The turning axis of a robot is driven by a motor pinion beside a hollow reducer. This part passes the pinion's motion to the reducer's input sleeve. Datum: the sleeve's end face, heights upward.

- Sleeve: face 156 mm across, with a centring spigot of 115.96 mm that rises 8 mm, and six M8 threads on a 140 mm circle.
- Pinion: 24 teeth, module 2.5, 20°, axis 150 mm away, teeth from -2 to 27 mm. Ratio 4:1.
- A fixed cable pipe of 100 mm passes through the middle.
- The ceiling of the gear room is at 32 mm.
- Torque 200 N m at peak, both ways; up to 750 rpm, in grease.
- 1,500 a year.

A ratio of 4 to the 24-tooth pinion sets 96 teeth, 245 mm over the tips. The face is 25 mm wide, so the pinion overlaps it by 2 mm at each end.

At peak the teeth carry 200 / 0.12 = 1,670 N, only 27 N/mm² of width times module. Constant reversing still wears flanks, so I use 16MnCr5, turned from a ring, hobbed, case-hardened, and then ground in the bore, on the seat and on the flanks. A ring saves cutting out the large middle. Hardening can warp it by 0.1 mm, and the bore has only 0.04 mm of play on the spigot, hence the grinding.

The 116 mm bore centres the wheel on the spigot and clears the pipe. Six M8 screws clamp it through a 16 mm web, and each has to hold 200 / (6 x 0.07) = 480 N by friction. Their heads sit in a recess of 160 mm, 9 mm deep, and stay below the wheel's top.

The model, in build123d:

```python
"""J1 wheel. Heights count from the underside of the robot's base, so the sleeve's end face lies at z = 222."""

import math
from typing import NamedTuple
from build123d import *

X = Vector(1, 0, 0)
Z = Vector(0, 0, 1)


class Round(NamedTuple):
    """A turned piece. From start upward, each step is (diameter, up to z); a cone adds its last diameter."""
    outside: list
    inside: list = []
    start: float = 0
    edge: float = 0.5


class Teeth(NamedTuple):
    """Involute teeth from z = low to high; one tooth points along x."""
    module: float
    count: int
    low: float
    high: float


class Bore(NamedTuple):
    """A round seat or face, cut from top down to floor round a cored hole, or round an island that stays.
    Seats that are in line are only roughed from their own sides, and finished together."""
    name: str
    on: Plane
    d: float
    floor: float
    top: float
    cored: float = 0
    island: float = 0
    lead: float = 0
    in_line: bool = False


class Pocket(NamedTuple):
    """A flat floor in its plane, w by h with corners of radius r, cleared up to top."""
    name: str
    on: Plane
    w: float
    h: float
    top: float
    r: float = 25


class Holes(NamedTuple):
    """Holes that go down from their plane; above it, each is spot-faced sink_d wide up to sink."""
    name: str
    on: Plane
    spots: list
    d: float
    depth: float
    kind: str = "drill"
    through: bool = True
    sink: float = 0
    sink_d: float = 0
    screw: int = 0
    fine: float = 0


class Motor(NamedTuple):
    """An AC servo with brake and absolute encoder."""
    side: float
    corners: float
    flange: float
    length: float
    cap: float
    spigot: float
    circle: float
    screw: int
    shaft: float
    reach: float
    key: float
    key_length: float
    sockets: float
    plug: int
    swivel: float = 0


SCREWS = {3: (0.5, 3.4, 6.5, 5.5, 2.5), 4: (0.7, 4.5, 8, 7, 3), 5: (0.8, 5.5, 10, 8.5, 4), 6: (1, 6.6, 11, 10, 5),
          8: (1.25, 9, 15, 13, 6), 10: (1.5, 11, 18, 16, 8), 12: (1.75, 13.5, 20, 18, 10),
          16: (2, 17.5, 26, 24, 14), 20: (2.5, 22, 40, 30, 17)}
BORED = 19  # turned holes from this size are bored and chamfered, smaller ones only drilled
TAP_RUNOUT = 2  # pitches of core hole under a blind thread


def polar(r, angle):
    return r * math.cos(math.radians(angle)), r * math.sin(math.radians(angle))


def ring(d, count, first=None):
    """Spots evenly spaced on a circle; the first lies half a step from x, or at the angle given."""
    return [polar(d / 2, (180 / count if first is None else first) + 360 * k / count) for k in range(count)]


def four(u, v):
    return [(u, v), (-u, v), (-u, -v), (u, -v)]


def oblong(w, h, r, u=0, v=0):
    return [(u + a, v + b, r) for a, b in four(w / 2, h / 2)]


def both(half):
    """Spots or corners, and their mirror images about the second axis."""
    return half + [(-u, *rest) for u, *rest in reversed(half)]


def level(z, x=0, y=0, way=1):
    """A plane that looks up, or down."""
    return Plane((x, y, z), X, Z * way)


def tapped(name, on, spots, size, depth, through=False, sink=0, sink_d=0):
    return Holes(name, on, spots, size, depth, "tap", through, sink, sink_d, size)


def cleared(name, on, spots, size, depth, sink=0):
    """Clearance holes for screws whose heads bear on the plane."""
    return Holes(name, on, spots, SCREWS[size][1], depth, "drill", True, sink, SCREWS[size][2], size)


SLIP = 0.04  # play of a spigot in a bored seat, taken off the shaft
SLIDE = 0.06  # over size in the bore of a gear that slides on its key
TIGHT = 0.02  # step of interference in press fits
SNUG = 0.012  # interference of a ball bearing's seat
CIRCLIPS = {47: ("Circlip", 49.5, 1.85, 1.75, 4.4), 68: ("Link circlip", 71, 2.65, 2.5, 6.1), 95: ("Elbow circlip", 98.5, 3.15, 3, 8.6)}


def circlip_groove(on, bore):
    """DIN 472; the bearing lies above the plane."""
    d, width, *_ = CIRCLIPS[bore][1:]
    return Bore("circlip groove", on, d, -width, 0, bore)


MAIN = Motor(176, 226, 18, 310, 42, 114.3, 200, 12, 35, 70, 10, 50, 276, 40)
SMALL = Motor(130, 164, 12, 166, 34, 110, 145, 8, 24, 50, 8, 40, 137, 23)
KEYWAYS = {6: 2.8, 8: 3.3, 10: 3.3}  # DIN 6885: width, and depth in the hub
KEY_RELIEF = 8  # width of the undercut at the floor of a pinion's bore, into which the slotting tool runs out
KEY_W = 6
J1_WHEEL_TEETH, J1_PINION_TEETH = Teeth(2.5, 96, 222, 247), Teeth(2.5, 24, 220, 249)
J1_WHEEL = Round([(245, 247)], [(116, 238), (160, 247)], 222)
J1_WHEEL_SCREWS = cleared("wheel screws", level(238), ring(140, 6), 8, 16)
J1_BEARING_Z = 272  # the pinion runs in a bearing of its own, next to its teeth
J1_PINION = Round([(65, 249), (60, J1_BEARING_Z), (55 + SNUG, 286), (54, 394)], [(16, 232), (9, 330), (MAIN.shaft + SLIP, 394)], 220)
PINION_COUNT, WHEEL_COUNT, MODULE = 38, 78, 2
J6_PINION_COUNT, J6_WHEEL_COUNT = 20, 56  # behind this pair the J6 train turns at 1,015 rpm: 4.3 m/s in the mitre gears, 6.8 in the spur gears
J6_BEARING_Z = 250
J4_WHEEL = Round([(60, 133), (72, 140), (160, 160), (80, 166)], [(50 - SNUG, 149), (58, 152), (62 + TIGHT, 166)], 130)
J5_WHEEL = Round([(44, 169), (56, 175), (160, 195), (60, 200)], [(35 - SNUG, 185), (38, 188), (42 + TIGHT, 200)], 166)
J6_WHEEL = Round([(28, 203), (40, 206), (116, 226)], [(20 - SNUG, 226)], 200)
J4_WHEEL_TEETH, J5_WHEEL_TEETH = Teeth(MODULE, WHEEL_COUNT, 140, 160), Teeth(MODULE, WHEEL_COUNT, 175, 195)
J6_WHEEL_TEETH = Teeth(MODULE, J6_WHEEL_COUNT, 206, 226)
SHAFT_BORE = SMALL.shaft + SLIP
J4_PINION = Round([(80, 160), (40, 244)], [(15, 152), (9, 200), (SHAFT_BORE, 244)], 140)
J5_PINION = Round([(80, 195), (40, 244)], [(15, 187), (9, 200), (SHAFT_BORE, 244)], 175)
J6_PINION = Round([(44, 245), (46, J6_BEARING_Z), (40 + SNUG, 266), (39, 466)], [(15, 354), (10, 422), (SHAFT_BORE, 466)], 206)


def hob_room(teeth, start, width):
    """A neck under the roots, into which the hob runs out before a shoulder."""
    return Bore("hob run-out", level(start + width), teeth.module * (teeth.count + 3), -width, 0, island=teeth.module * (teeth.count - 3))


SPUR_COUNT = 64
BACKLASH = 0.16
SPUR_TEETH = Teeth(MODULE, SPUR_COUNT, 130, 146)
SPUR = Round([(40, 130), (132, 146)], [(20 + SLIDE, 146)], 122)
IDLER = Round([(58, 130), (132, 146)], [(47 - SNUG, 144), (41, 146)], 124)
CIRCLIP_GROOVE = circlip_groove(level(130), 47)


def outline(corners, on=Plane.XY):
    """A face through corners (u, v, radius), which looks along the plane's normal."""
    if sum(a[0] * b[1] - a[1] * b[0] for a, b in zip(corners, corners[1:] + corners[:1])) < 0:
        corners = corners[::-1]
    points, bends = [Vector(u, v) for u, v, _ in corners], []
    for k, (here, (_, _, r)) in enumerate(zip(points, corners)):
        back, ahead = (points[k - 1] - here).normalized(), (points[(k + 1) % len(points)] - here).normalized()
        half = math.radians(back.get_angle(ahead)) / 2
        leg, crown = r / math.tan(half), r / math.sin(half) - r
        bends.append([here + back * leg, here + (back + ahead).normalized() * crown, here + ahead * leg] if r else [here])
    edges = []
    for bend, following in zip(bends, bends[1:] + bends[:1]):
        if len(bend) == 3:
            edges.append(Edge.make_three_point_arc(*bend))
        edges.append(Edge.make_line(bend[-1], following[0]))
    return on * Face(Wire(edges))


def prism(corners, on, low, high, edge=0):
    """An outline drawn out square between two heights over its plane, with both rims rounded."""
    with BuildPart() as body:
        extrude(outline(corners, on.offset(low)), high - low)
        if edge:
            fillet(body.faces().filter_by(on).edges(), edge)
    return body.part


def spun(corners, on=Plane.XY):
    """A half section (radius, height, fillet) revolved about the plane's normal."""
    return Solid.revolve(outline(corners, Plane(on.origin, on.x_dir, -on.y_dir)), 360, Axis(on.origin, on.z_dir))


def contour(steps, start):
    """The points (radius, z) along a list of steps."""
    points = []
    for d, end, *last in steps:
        points += [(d / 2, start), ((last or [d])[0] / 2, end)]
        start = end
    return points


def half_section(shape):
    """The outline (radius, z) of a turned piece, with its outside corners chamfered."""
    inside = shape.inside or [(0, shape.outside[-1][1])]
    corners = [Vector(p) for p in contour(shape.outside, shape.start) + contour(inside, shape.start)[::-1]]
    corners = [p for k, p in enumerate(corners) if p != corners[k - 1]]
    points = []
    for k, here in enumerate(corners):
        back, ahead = corners[k - 1] - here, corners[(k + 1) % len(corners)] - here
        drilled = any(2 * here.X == d < BORED for d, *_ in inside)
        broken = not drilled and ahead.cross(back).Z > 0 and min(back.length, ahead.length) > 2 * shape.edge > 0
        points += [here + way.normalized() * shape.edge for way in (back, ahead)] if broken else [here]
    return [(p.X, p.Y) for p in points]


def pitch_of(holes):
    return holes.fine or SCREWS[holes.d][0]


def waste(cut):
    """The solids that a machined feature takes away."""
    if isinstance(cut, Pocket):
        return [prism(oblong(cut.w, cut.h, min(cut.r, cut.h / 2 - 0.01)), cut.on, 0, cut.top)]
    if isinstance(cut, Bore):
        inner, r = cut.island / 2, cut.d / 2
        mouth = [(r, -cut.lead, 0), (r + cut.lead + cut.top, cut.top, 0)] if cut.lead else [(r, cut.top, 0)]
        return [spun([(inner, cut.floor, 0), (r, cut.floor, 0), *mouth, (inner, cut.top, 0)], cut.on)]
    steps = [(cut.d, 0)] * bool(cut.d) + [(cut.sink_d, cut.sink)] * bool(cut.sink)
    bottom = -cut.depth
    if cut.kind == "stepped":
        steps[:1] = [(cut.d, 0.3 * (cut.d - cut.sink_d)), (cut.d, 0, cut.sink_d)]
    if "tap" in cut.kind and not cut.through:
        steps.insert(0, (cut.d - pitch_of(cut), bottom))
        bottom -= TAP_RUNOUT * pitch_of(cut)
    half = [(r, z, 0) for r, z in dict.fromkeys([(0, bottom), *contour(steps, bottom), (0, cut.sink)])]
    return [spun(half, Plane(cut.on.from_local_coords(spot), cut.on.x_dir, cut.on.z_dir)) for spot in cut.spots]


def machine(cuts):
    """Takes the features off the part that is being built."""
    for cut in cuts:
        add(waste(cut), clean=cut is cuts[-1], mode=Mode.SUBTRACT)


def turned(shape, cuts=()):
    with BuildPart() as piece:
        with BuildSketch(Plane.XZ):
            Polygon(*half_section(shape), align=None)
        revolve(axis=Axis.Z)
        machine(cuts)
    return piece.part


def gap_flank(module, count, backlash, steps):
    """One side of an involute tooth gap of 20 degrees, from root to beyond the tip: (radius, degrees from the gap's middle)."""
    pitch = module * count / 2
    base, root, tip = pitch * math.cos(math.radians(20)), pitch - 1.25 * module, pitch + 1.15 * module
    unrolled = lambda r: math.tan(math.acos(base / max(r, base))) - math.acos(base / max(r, base))
    half = (math.pi * module / 2 + backlash) / (2 * pitch) - unrolled(pitch)
    return [(r, math.degrees(half + unrolled(r))) for r in (root + (tip - root) * k / steps for k in range(steps + 1))]


def keyway(width, bore, low, high):
    """The slot in a hub: width, reach from the axis, from z, to z."""
    return width, round(bore) / 2 + KEYWAYS[width], low, high


def cut_keyway(width, reach, low, high):
    add(prism(oblong(reach, width, 0, reach / 2), Plane.XY, low, high), mode=Mode.SUBTRACT)


def gear(shape, teeth, slot=None, cuts=()):
    side = gap_flank(teeth.module, teeth.count, BACKLASH / 2, 6)
    with BuildLine() as gap:
        near = Spline(*[polar(r, -a) for r, a in side])
        far = Spline(*[polar(r, a) for r, a in side])
        Line(near @ 0, far @ 0)
        Line(near @ 1, far @ 1)
    cutter = Solid.extrude(level(teeth.low) * Face(gap.wire()), Z * (teeth.high - teeth.low))
    with BuildPart() as wheel:
        add(turned(shape, cuts))
        if slot:
            cut_keyway(*slot)
        with PolarLocations(0, teeth.count, 180 / teeth.count):
            add(cutter, mode=Mode.SUBTRACT)
    return wheel.part


def pinion(shape, teeth, motor, *cuts):
    """Shape, teeth, keyway and grooves of a pinion on a motor's shaft."""
    (_, floor), (_, mouth) = shape.inside[1:]
    slot = keyway(motor.key, motor.shaft, floor + KEY_RELIEF, mouth)
    relief = Bore("keyway relief", level(floor + KEY_RELIEF), math.ceil(math.hypot(motor.key, 2 * slot[1])) + 0.5, -KEY_RELIEF, 0, motor.shaft)
    return shape, teeth, slot, [relief, *cuts]


def puller_threads(teeth):
    return tapped("puller", level(teeth.high), both([(teeth.module * teeth.count // 3, 0)]), 8, teeth.high - teeth.low, True)


J6_PINION_TEETH = J6_WHEEL_TEETH._replace(count=J6_PINION_COUNT)
GEARS = {
    "J1 wheel": (J1_WHEEL, J1_WHEEL_TEETH, None, [J1_WHEEL_SCREWS]),
    "J4 wheel": (J4_WHEEL, J4_WHEEL_TEETH, keyway(KEY_W, 50, J4_WHEEL.start, 152), [puller_threads(J4_WHEEL_TEETH)]),
    "J5 wheel": (J5_WHEEL, J5_WHEEL_TEETH, keyway(KEY_W, 35, J5_WHEEL.start, 188), [puller_threads(J5_WHEEL_TEETH)]),
    "J6 wheel": (J6_WHEEL, J6_WHEEL_TEETH, keyway(KEY_W, 20, J6_WHEEL.start, 226), [puller_threads(J6_WHEEL_TEETH)]),
    "J1 pinion": pinion(J1_PINION, J1_PINION_TEETH, MAIN, hob_room(J1_PINION_TEETH, J1_PINION_TEETH.high, 19)),
    "J4 pinion": pinion(J4_PINION, J4_WHEEL_TEETH._replace(count=PINION_COUNT), SMALL),
    "J5 pinion": pinion(J5_PINION, J5_WHEEL_TEETH._replace(count=PINION_COUNT), SMALL),
    "J6 pinion": pinion(J6_PINION, J6_PINION_TEETH, SMALL, hob_room(J6_PINION_TEETH, J6_PINION_TEETH.high, 19)),
    "Spur gear": (SPUR, SPUR_TEETH, keyway(KEY_W, 20, SPUR.start, 146), []),
    "Idler gear": (IDLER, SPUR_TEETH, None, [CIRCLIP_GROOVE])}

result = gear(*GEARS['J1 wheel'])
```
